The cover of a wet-bench instrument is held by screws at the bottom of deep wells. Each well needs a closure against drips.

- Well: 7.8 mm across at the top face, narrowing by 0.52° a side, 35 mm deep, in rigid plastic. The screw's head lies about 32 mm down.
- The closure is pushed in by thumb and stays in under vibration at 13 Hz.
- A service technician must be able to prise it out and use it again.
- Liquid on the top face should run off it.
- Wiped with water, alcohol and detergent, at 5 to 40 °C.
- There are four wells in each of 3,000 machines a year, so 12,000 pieces.

A soft plug suits a well whose size varies from moulding to moulding, so the cap is injection moulded in TPE. It reaches 4 mm into the well. Near its lower end is a bead 8.2 mm across, where the well measures about 7.75 mm, so the rubber is squeezed by about 0.2 mm a side. That holds the cap and seals it.

The plug is hollow, with a 4 mm opening from below, so the bead can give way inward when it is pushed in or pulled out. The plug tapers below the bead to 7 mm, which lets it find the well.

The head is a shallow dome 1.4 mm high, so drops run off. It is 8.4 mm across and covers the well's edge by 0.3 mm all round, enough for a blade to lift.

CAD program (FreeCAD, mm):

```python
"""Screw cap."""

import math

import FreeCAD as App
import Part
from FreeCAD import Vector

WELL_D = 7.8
CAP_D, CAP_H = 8.4, 1.4
CAP_PLUG, CAP_BEAD = 4, 0.2

# Half profile in the XZ plane, from the top centre round to the rim
outline = Part.makePolygon([
    Vector(0, 0, CAP_H),
    Vector(0, 0, -0.2),
    Vector(1.9, 0, -0.2),
    Vector(2, 0, -CAP_PLUG),
    Vector(WELL_D / 2 - 0.4, 0, -CAP_PLUG),
    Vector(WELL_D / 2 + CAP_BEAD, 0, 1.2 - CAP_PLUG),
    Vector(WELL_D / 2 - 0.05, 0, 2 - CAP_PLUG),
    Vector(WELL_D / 2, 0, 0),
    Vector(CAP_D / 2, 0, 0),
    Vector(CAP_D / 2 - 0.05, 0, 0.6),
])

# Domed top, level at the axis
rim_r = CAP_D / 2 - 0.05
rise = CAP_H - 0.6
dome_r = (rim_r**2 + rise**2) / (2 * rise)
half = math.asin(rim_r / dome_r) / 2
dome = Part.Arc(
    Vector(rim_r, 0, 0.6),
    Vector(dome_r * math.sin(half), 0, CAP_H - dome_r * (1 - math.cos(half))),
    Vector(0, 0, CAP_H),
).toShape()

profile = Part.Face(Part.Wire(outline.Edges + [dome]))
cap = profile.revolve(Vector(0, 0, 0), Vector(0, 0, 1), 360)

result = cap
Part.show(result)
```
